The skirt of a waitress-shaped robot covers a wheeled base and takes knocks from chairs; 200 a year. Heights are from the floor, depths from the figure's axis. At 875 it is held round a 115 boss, centred 2 ahead, between sponge rings 140 across. Three upright tongues, 12 wide, steady the hem, 26 in from its outline at 218 left and right, 217 ahead, and at 214 behind. Inside are tyres 410 over their outer faces, front wheels reaching 245 ahead, and a scanner head, 72 across, 204 ahead, 161 to 181 high, that must see forward. Flat, sunk lids close the back, leaning 9 degrees: 200 x 396 (centre 252 high, 165 behind) and 184/124 x 250 (645 high, 102 behind). A battery 150 wide and 95 high, on a floor 76 high, slides out through the lower lid's opening. Three M18 sonars at 328, 125 apart, look 11 degrees up; an M16 socket at 835 looks 16 up.

A hollow body 850 tall, at 200 a year, suits rotational moulding: the mould is cheap and the shell comes out in one piece without a joint. Nylon with a 4 mm wall takes knocks, and paint covers it.

The process scatters in size, so nothing fixes the shell rigidly. Its top has a 116 hole and is held between the sponge rings. The floor is routed away except for a lip and three forks, whose 12.4 slots hold the tongues sideways but let the hem sit higher, lower, further in or out.

The scanner's slot is 42 high at its back and opens by 3 degrees on each face, so it leaves the mould and sheds spills. An 84 hole in its floor leaves 6 round the scanner. Both lids lie in moulded recesses and lap their openings by 17, or 10 at the door's sill, where holes of 6.5 take threaded inserts. Shallow flats give sonars and socket an even seat.

The model, in CadQuery:

```python
"""Gown."""

import math
import cadquery as cq

SIDES = (1, -1)  # the robot's left (+x) and right; it faces -y
INSERT_HOLE = {3: 4, 4: 6.5}  # for heat-set inserts; the M4 is wider than the holes in hatch and door, which bear on its face
BASE_Y = -25  # the base's middle and the drive axle
HEM_Z, WAIST_Z = 25, 875
GOWN_ROWS = [(HEM_Z, 277, -269, 214, BASE_Y, 2.9, 2.9), (150, 260, -257, 201, BASE_Y, 2.9, 2.8), (260, 238, -240, 183, BASE_Y, 2.8, 2.7), (385, 212, -217, 160, BASE_Y, 2.7, 2.6),
             (540, 177, -182, 139, -17, 2.6, 2.5), (690, 142, -145, 116, -9, 2.5, 2.5), (800, 116, -114, 97, -4, 2.4, 2.4), (WAIST_Z, 98, -93, 84, 0, 2.3, 2.3)]
GOWN_WALL = 4
HEM_R, HEM_LIP = 10, 8  # the underside is open inside the lip
HEM_FORKS = [cq.Location((x, y, 0), (0, 0, turn)) for x, y, turn in ((218, -217, 131), (-218, -217, 49), (0, 214, -90))]  # on the hem's outline, x inward
HEM_FORK, HEM_FORK_ROOT, HEM_FORK_PLAY, HEM_FORK_R = (38, 40), 14, 0.4, 4  # reach and width; three forks hold the hem in plan, and let the moulding be larger or smaller
SLOT_Z, SLOT_H, SLOT_DRAFT = 154, 42, 3  # the scanner's slot at its back; it opens outward, so it leaves the mould and sheds spills
SLOT_BACK_Y, SLOT_BACK_R, SLOT_ROOT_R, SLOT_LIP_R = -150, 470, 8, 9
LIDAR_Y, LIDAR_HOLE = -204, 84
GOWN_SONAR_Z, GOWN_SONAR_LEAN, GOWN_SONAR_AT = 328, 11, ((125, -210.5, 21), (0, -226.5, 0), (-125, -210.5, -21))  # x, y and turn; they look up at seats and table tops
TRAY_SOCKET_AT, TRAY_SOCKET_LEAN = (0, -102.5, 835), 16
SEAT_D = 26  # shallow flats under the sonars and the socket
WAIST_Y, GOWN_NECK_D = -2, 116
HATCH_AT, HATCH_LEAN = (0, 102, 645), 9
HATCH_FOOT = 184
HATCH_TOP = 124
HATCH_H = 250
HATCH_R = 30
HATCH_LAP = 17
RECESS_R = 8
HATCH_PLANE = cq.Plane(HATCH_AT, (-1, 0, 0), (0, math.cos(math.radians(HATCH_LEAN)), math.sin(math.radians(HATCH_LEAN))))
HATCH_SCREWS = [(s * u, v) for s in SIDES for u, v in ((78, -80), (59, 80))]
DOOR_AT = (0, 165.4, 252)
DOOR = (200, 396, 26)
DOOR_SCREW_V = 160
DOOR_SILL_LAP = 10  # the sill lies 10 under the battery's floor
DOOR_PLANE = cq.Plane(DOOR_AT, HATCH_PLANE.xDir, HATCH_PLANE.zDir)
DOOR_SCREWS = [(s * (DOOR[0] - HATCH_LAP) / 2, t * DOOR_SCREW_V) for s in SIDES for t in (-1, 0, 1)]
SONAR_D = 18
TRAY_SOCKET = (16, 12)
HEM_TONGUE = (18, 12)


def curve(rows, steps):
    """Gives the row at any distance along rows that lie these steps apart, on curves that never overshoot them."""
    rates = [[(v - u) / h for u, v in zip(a, b)] for a, b, h in zip(rows, rows[1:], steps)]
    slopes = [rates[0], *([2 * p * q / (p + q) if p * q > 0 else 0 for p, q in zip(a, b)] for a, b in zip(rates, rates[1:])), rates[-1]]
    run = [sum(steps[:k]) for k in range(len(steps) + 1)]

    def row_at(s):
        k = min(max(sum(r <= s for r in run) - 1, 0), len(steps) - 1)
        h, t = steps[k], (s - run[k]) / steps[k]
        return [(1 + 2 * t) * (1 - t) ** 2 * a + t * (1 - t) ** 2 * h * p + t * t * (3 - 2 * t) * b + t * t * (t - 1) * h * q for a, b, p, q in zip(rows[k], rows[k + 1], slopes[k], slopes[k + 1])]
    return row_at


def oval(centre, spokes, fullness, count, start=0.5):
    """Points round a section. spokes: from its centre to its four extremes, in turn; fullness: of the first two quarters and of the others."""
    points = []
    for k in range(count):
        turn = 2 * math.pi * (k + start) / count - math.pi / 2
        c, s = math.cos(turn), math.sin(turn)
        n = fullness[s < 0]
        points.append(centre + (spokes[0 if c > 0 else 2] * abs(c) + spokes[1 if s > 0 else 3] * abs(s)) / (abs(c) ** n + abs(s) ** n) ** (1 / n))
    return points


def trunk_section(z, half, front, back, widest, *fullness, count=28, start=0.5):
    return oval(cq.Vector(0, widest, z), (cq.Vector(half, 0), cq.Vector(0, front - widest), cq.Vector(-half, 0), cq.Vector(0, back - widest)), fullness, count, start)


def inset(sections, wall):
    """The sections of the room inside a shell of even wall."""
    last, out = len(sections) - 1, []
    middles = [sum(points, cq.Vector()) / len(points) for points in sections]
    for i, (points, middle) in enumerate(zip(sections, middles)):
        normals = [(sections[min(i + 1, last)][k] - sections[max(i - 1, 0)][k]).cross(points[(k + 1) % len(points)] - points[k - 1]).normalized() for k in range(len(points))]
        depth = math.copysign(wall, sum(n.dot(p - middle) for n, p in zip(normals, points)))
        moved = [p - n * depth for p, n in zip(points, normals)]
        if i in (0, last):  # the ends stay flat
            axis = (points[0] - middle).cross(points[len(points) // 4] - middle).normalized()
            lift = math.copysign(wall, axis.dot(middles[1 if i == 0 else i - 1] - middle))
            moved = [q + axis * (lift - (q - middle).dot(axis)) for q in moved]
        out.append(moved)
    return out


def lofted(sections, wall):
    return cq.Solid.makeLoft([cq.Wire.assembleEdges([cq.Edge.makeSpline(points, periodic=True, parameters=list(range(len(points) + 1)))]) for points in inset(sections, wall)])


def gown_row(z):
    return curve(GOWN_ROWS, [b[0] - a[0] for a, b in zip(GOWN_ROWS, GOWN_ROWS[1:])])(z - HEM_Z)


def gown_plan(z, margin):
    """The gown's outline at a height, drawn in by a margin, in twelve arcs."""
    points = [cq.Vector(p.x, p.y) for p in trunk_section(*gown_row(z), count=24, start=0)]
    points = [p + (after - before).normalized().cross(cq.Vector(0, 0, margin)) for before, p, after in zip(points[-1:] + points, points, points[1:] + points)]
    outline = cq.Workplane("XY").moveTo(points[-2].x, points[-2].y)
    for k in range(0, len(points), 2):
        outline = outline.threePointArc((points[k - 1].x, points[k - 1].y), (points[k].x, points[k].y))
    return outline.close()


def rounded_trapezoid(foot, height, angle, radius, grow):
    """A trapezoid with rounded corners, grown by the same amount all round."""
    foot += 2 * grow / math.tan(math.radians(angle) / 2)
    return cq.Sketch().trapezoid(foot, height + 2 * grow, angle).vertices().fillet(radius + grow)


def hatch_outline(grow=0):
    angle = math.degrees(math.atan2(HATCH_H, (HATCH_FOOT - HATCH_TOP) / 2))
    return rounded_trapezoid(HATCH_FOOT, HATCH_H, angle, HATCH_R, grow)


def door_outline(grow=0):
    return cq.Sketch().rect(DOOR[0] + 2 * grow, DOOR[1] + 2 * grow).vertices().fillet(DOOR[2] + grow)


def door_opening():
    return (
        cq.Sketch()
        .push([(0, (DOOR_SILL_LAP - HATCH_LAP) / 2)])
        .rect(DOOR[0] - 2 * HATCH_LAP, DOOR[1] - HATCH_LAP - DOOR_SILL_LAP)
        .reset()
        .vertices()
        .fillet(DOOR[2] - HATCH_LAP)
    )


def hem_opening(depth):
    """What is cut out of the gown's floor, to this depth both ways: all but the lip and three forks."""
    reach, width = HEM_FORK
    side, gap = width / 2, (HEM_TONGUE[1] + HEM_FORK_PLAY) / 2
    fork = (
        cq.Workplane("XY")
        .polyline([(-reach, -side), (reach, -side), (reach, -gap), (HEM_FORK_ROOT, -gap), (HEM_FORK_ROOT, gap), (reach, gap), (reach, side), (-reach, side)])
        .close()
        .extrude(2 * depth)
    )
    opening = gown_plan(HEM_Z, HEM_LIP).extrude(2 * depth)
    for place in HEM_FORKS:
        opening = opening.cut(fork.val().moved(place))
    return (
        opening.edges("|Z")
        .filter(lambda e: any(math.dist((e.Center().x, e.Center().y), place.toTuple()[0][:2]) < 1.2 * reach for place in HEM_FORKS))
        .fillet(HEM_FORK_R)
        .translate((0, 0, HEM_Z - depth))
    )


GOWN_SONARS = [cq.Location((x, y, GOWN_SONAR_Z), (0, 0, turn)) * cq.Location((0, 0, 0), (90 - GOWN_SONAR_LEAN, 0, 0)) for x, y, turn in GOWN_SONAR_AT]
TRAY_SOCKET_PLACE = cq.Location(TRAY_SOCKET_AT, (90 - TRAY_SOCKET_LEAN, 0, 0))
GOWN_HOLES = [(place, SONAR_D + 0.5) for place in GOWN_SONARS] + [(TRAY_SOCKET_PLACE, TRAY_SOCKET[0] + 0.5)]


def gown_body(wall=0):
    reach, flank = 200, wall * math.tan(math.pi / 8)
    middle = SLOT_BACK_R + reach / 2
    slot = (
        cq.Workplane(cq.Plane((0, -middle, SLOT_Z + SLOT_H / 2), (0, 0, -1), (1, 0, 0)))
        .placeSketch(rounded_trapezoid(SLOT_H + 2 * reach * math.tan(math.radians(SLOT_DRAFT)), reach, 90 - SLOT_DRAFT, SLOT_ROOT_R, wall))
        .revolve(100, (0, middle), (-1, middle))
        .rotate((0, 0, 0), (0, 0, 1), -50)
        .translate((0, SLOT_BACK_Y + SLOT_BACK_R, 0))
    )
    height = WAIST_Z - HEM_Z
    body = (
        cq.Workplane(obj=lofted([trunk_section(*gown_row(HEM_Z - 8 + (height + 16) * k / 12)) for k in range(13)], wall))
        .intersect(cq.Workplane("XY", origin=(0, 0, HEM_Z + wall)).box(800, 800, height - 2 * wall, centered=(True, True, False)))
        .edges("<Z")
        .fillet(HEM_R - wall)
        .cut(slot)
    )
    body = (
        body.edges("%BSPLINE")
        .filter(lambda e: e.Center().y < 0 and abs(e.Center().z - SLOT_Z - SLOT_H / 2) < SLOT_H)
        .fillet(SLOT_LIP_R - wall)
    )
    for plane, outline, length in ((DOOR_PLANE, door_outline, DOOR[1]), (HATCH_PLANE, hatch_outline, HATCH_H)):  # their recesses
        body = body.cut(cq.Workplane(plane).workplane(offset=-wall).placeSketch(outline(1 + flank)).extrude(26, taper=-45))
        body = (
            body.faces("%PLANE or %CONE")
            .edges("%BSPLINE")
            .filter(lambda e: e.Center().y > 0 and abs(e.Center().z - plane.origin.z) < length / 2 + 30)
            .fillet(RECESS_R - wall)
        )
    seat = cq.Solid.makeCone(SEAT_D / 2 + flank, SEAT_D / 2 + flank + 4, 4)
    for place, _ in GOWN_HOLES:
        body = body.cut(seat.moved(place * cq.Location((0, 0, -wall))))
    return body


through = GOWN_WALL + 3
gown = (
    gown_body()
    .cut(gown_body(GOWN_WALL))
    .cut(hem_opening(through))
    .cut(cq.Workplane("XY", origin=(0, WAIST_Y, WAIST_Z)).circle(GOWN_NECK_D / 2).extrude(-through))
    .cut(cq.Workplane("XY", origin=(0, LIDAR_Y, SLOT_Z)).circle(LIDAR_HOLE / 2).extrude(-2 * through))
)
for place, diameter in GOWN_HOLES:
    gown = gown.cut(cq.Workplane(cq.Plane(place)).circle(diameter / 2).extrude(-through))
for plane, opening, screws in ((DOOR_PLANE, door_opening(), DOOR_SCREWS), (HATCH_PLANE, hatch_outline(-HATCH_LAP), HATCH_SCREWS)):
    gown = gown.cut(cq.Workplane(plane).workplane(offset=-through).placeSketch(opening).extrude(2 * through))
    gown = gown.cut(cq.Workplane(plane).pushPoints(screws).circle(INSERT_HOLE[4] / 2).extrude(-through))

result = gown
```
